This horizontal plate carries a grinding head's wheel motor. Origin: the motor's axis on the plate's underside; y to the rear.

- Above: motor IEC 90 B5, about 15 kg (spigot 130 x 3.5, four M10 on 165, flange 200). A 45 mm hub passes down, with a shaft seal 45 x 62 x 8.
- It is welded to an upright slide, 310 wide, rear face at y 135, and to gussets with inner faces at x ±137. Front cover at y -128.
- Coolant: a G1/4 hose from above supplies a G1/4 nozzle below; both fittings have threads 8 mm long. It also supplies a jet into a ring gutter, radius 46 to 56, in the wheel's back.
- Threads below: M5 at (±125, -100) and (±125, 65), M4 at (±110, 119). In the front edge: M5 at x 0 and ±107, height 10.
- 300 N upward at 70 mm from the axis.
- 180 a year.

The motor's seat decides how square the wheel stands to the slide's travel, so the plate is thick S235, milled from a flame-cut blank. Welding warps it, so afterwards the flange's seat is skimmed square to the slide's rear face, over a 202 mm circle, and the 130 mm recess and the 62 mm seal seat are bored in line. The recess's depth counts from the skimmed seat.

It measures 310 x 263 x 25 mm. The recess is 4 mm deep for the 3.5 mm spigot, so the flange seats and not the spigot's end. A 50 mm hole passes the hub and leaves a shoulder for the seal.

One G1/4 port runs right through at x 122, between the motor's flange at 100 and the gusset at 137. From it an 8.5 mm gallery, drilled in from the side and plugged, leads inward to a 5 mm jet at radius 51, the middle of the gutter. The gutter needs no pipe of its own. The gallery lies at half height, with about 4 mm of steel between it and the motor's recess.

CAD program (FreeCAD, mm):

```python
"""Shelf. Seat for an IEC 90 B5 motor. One port feeds the outside nozzle and, through the gallery, the gutter in the wheel's back."""

import math
import FreeCAD as App
import Part
from FreeCAD import Vector


def grid(us, vs):
    """Every pair of the two rows of coordinates."""
    return [(u, v) for u in us for v in vs]


def both(u):
    return (-u, u)


def row(count, pitch, centre=0):
    return [centre + (k - (count - 1) / 2) * pitch for k in range(count)]


def ring(circle, count, start=0):
    """Places on a bolt circle."""
    turns = [math.radians(start + 360 * k / count) for k in range(count)]
    return [(circle / 2 * math.cos(a), circle / 2 * math.sin(a)) for a in turns]


PITCH = {3: 0.5, 4: 0.7, 5: 0.8, 6: 1, 8: 1.25, 10: 1.5, 12: 1.75, 16: 2, 20: 2.5}
CORE = {3: 2.5, 4: 3.3, 5: 4.2, 6: 5, 8: 6.8, 10: 8.5, 12: 10.2, 16: 14, 20: 17.5}
G_QUARTER = 13.16
SKIN = 2  # thickness of the cover's sheet, which wraps the plate's front and sides
TABLE_Y = 245
MOTOR_90 = dict(flange=200, flange_t=11, circle=165, hole=12, spigot=130, spigot_h=3.5, neck=137, shaft=24, shaft_l=50, key=(8, 3, 40), tap=8, body=174, length=283, box_top=134, box=98)  # IEC 90 B5
WHEEL_D = 150
WHEEL_RIM = 10
WHEEL_Y = TABLE_Y + (WHEEL_D - WHEEL_RIM) / 2  # the motor's axis, from the machine's front; BELLOWS_SCREWS are measured from there too
HEAD_W = 314
HEAD_FRONT = -130
HEAD_BACK = 135
SLIDE_W = HEAD_W - 2 * SKIN
SLIDE_T = 25
HEAD_FRONT_SCREWS = grid(row(3, 107), [10])
SPLASH_SCREWS = grid(both(125), (-100, 65))
ARBOR_SEAL = (45, 62, 8)
ARBOR_HOLE = 50
GUTTER_R, PORT_X, GALLERY_Z, GALLERY_END, JET_D = 51, 122, 12.5, 46, 5  # coolant ways in the shelf
BELLOWS_SCREWS = grid(both(110), [434])
WAY = {"X": Vector(1, 0, 0), "Y": Vector(0, 1, 0), "Z": Vector(0, 0, 1)}
ORIGIN = [(0, 0)]


def shift(places, u=0, v=0):
    return [(a + u, b + v) for a, b in places]


def point(axis, level, place):
    u, v = place
    return Vector(*{"X": (level, u, v), "Y": (u, level, v), "Z": (u, v, level)}[axis])


def drill(shape, d, axis, span, places=ORIGIN):
    start, end = span
    return shape.cut([Part.makeCylinder(d / 2, end - start, point(axis, start, p), WAY[axis]) for p in places])


def tap(shape, d, axis, face, depth, places=ORIGIN):
    """Blind tapped holes; the core drill runs three pitches past the thread."""
    shape = drill(shape, d, axis, (face, face + depth), places)
    return drill(shape, CORE[d], axis, (face, face + depth + 3 * PITCH[d]), places)


through = (0, SLIDE_T)
front = HEAD_FRONT + SKIN
shelf = Part.makeBox(SLIDE_W, HEAD_BACK - front, SLIDE_T, Vector(-SLIDE_W / 2, front, 0))
front_corners = [
    e for e in shelf.Edges
    if abs(e.CenterOfMass.y - front) < 1e-6 and abs(e.CenterOfMass.z - SLIDE_T / 2) < 1e-6
]
shelf = shelf.makeFillet(3, front_corners)
shelf = drill(shelf, ARBOR_HOLE, "Z", through)
shelf = drill(shelf, ARBOR_SEAL[1], "Z", (0, ARBOR_SEAL[2]))
shelf = drill(shelf, MOTOR_90["spigot"], "Z", (SLIDE_T - MOTOR_90["spigot_h"] - 0.5, SLIDE_T))
shelf = drill(shelf, 10, "Z", through, ring(MOTOR_90["circle"], 4, 45))
shelf = drill(shelf, G_QUARTER, "Z", through, [(PORT_X, 0)])
shelf = drill(shelf, CORE[10], "X", (GALLERY_END, SLIDE_W / 2), [(0, GALLERY_Z)])
shelf = drill(shelf, 10, "X", (SLIDE_W / 2 - 12, SLIDE_W / 2), [(0, GALLERY_Z)])
shelf = drill(shelf, JET_D, "Z", (0, GALLERY_Z), [(GUTTER_R, 0)])
shelf = tap(shelf, 5, "Z", 0, 11, SPLASH_SCREWS)
shelf = tap(shelf, 4, "Z", 0, 9, shift(BELLOWS_SCREWS, 0, -WHEEL_Y))
shelf = tap(shelf, 5, "Y", front, 11, HEAD_FRONT_SCREWS)

result = shelf.removeSplitter()
Part.show(result)
```
